- Two of these hang one gearmotor under the floor plate of a small robot car, one on each side of it.
- Datum: midway between the gearmotor's two M3 clamping screws, which lie 8.75 mm above and below.
- The plate's underside is 11.5 mm above the datum. The sheet is 3 mm thick, give or take 0.3 mm, and has a slot of 3.4 x 12.9 mm for this piece.
- The gearmotor's top edge must touch the plate before the screws are tightened.
- Worst pull: 40 N downward, when the car turns while standing on two wheels.
- The datum is 34 mm above the floor, and 15 mm must stay clear.
- It goes in from above, by hand, without glue.
- 8,000 a year. The floor plate is acrylic, cut in the same shop.

A flat T does the job. Its 20 mm head rests on the plate and its 12.5 mm stem drops through the slot, so nothing has to be glued or bent. It is small enough to laser-cut from acrylic offcuts, clear or amber.

The head overlaps the slot by 3.55 mm at each end. The lower screw has a 3.6 mm round hole, which lets an M3 screw shift 0.3 mm either way. That takes up the sheet's tolerance while the gearmotor is pushed against the plate. The upper screw has an upright slot of 3.2 x 8.5 mm, so it never fights the lower one over height.

Beside the round hole the stem keeps 8.9 x 3 = 26.7 mm², and 40 N gives 1.5 MPa. The foot ends 13.75 mm below the datum, 20.2 mm above the floor.

CAD program (CadQuery, mm):

```python
"""Motor tab. The origin lies midway between its two screws; the head rests on top of the lower deck."""

import cadquery as cq

SHEET = 3
SLOT_R = 1
HOLE = 3.2  # M3 clearance, ISO 273 fine
TAB_W, TAB_HEAD_W, TAB_HEAD_H, TAB_FOOT, TAB_SLOT_L = 12.5, 20, 6, 5, 8.5
TAB_HOLE = 3.6
BOX_W = 23
MOUNT_PITCH = 17.5

shoulder = BOX_W / 2 + SHEET
foot = -MOUNT_PITCH / 2 - TAB_FOOT

slot = (
    cq.Workplane("XY")
    .center(0, MOUNT_PITCH / 2)
    .rect(HOLE, TAB_SLOT_L)
    .extrude(SHEET)
    .edges("|Z")
    .fillet(SLOT_R / 2)
)

tab = (
    cq.Workplane("XY")
    .polyline([
        (-TAB_W / 2, foot),
        (TAB_W / 2, foot),
        (TAB_W / 2, shoulder),
        (TAB_HEAD_W / 2, shoulder),
        (TAB_HEAD_W / 2, shoulder + TAB_HEAD_H),
        (-TAB_HEAD_W / 2, shoulder + TAB_HEAD_H),
        (-TAB_HEAD_W / 2, shoulder),
        (-TAB_W / 2, shoulder),
    ])
    .close()
    .extrude(SHEET)
    .edges("|Z and (<Y or >Y)")
    .fillet(SLOT_R)
    .cut(slot)
    .faces(">Z")
    .workplane(origin=(0, -MOUNT_PITCH / 2, SHEET))
    .hole(TAB_HOLE)
)

result = tab
```
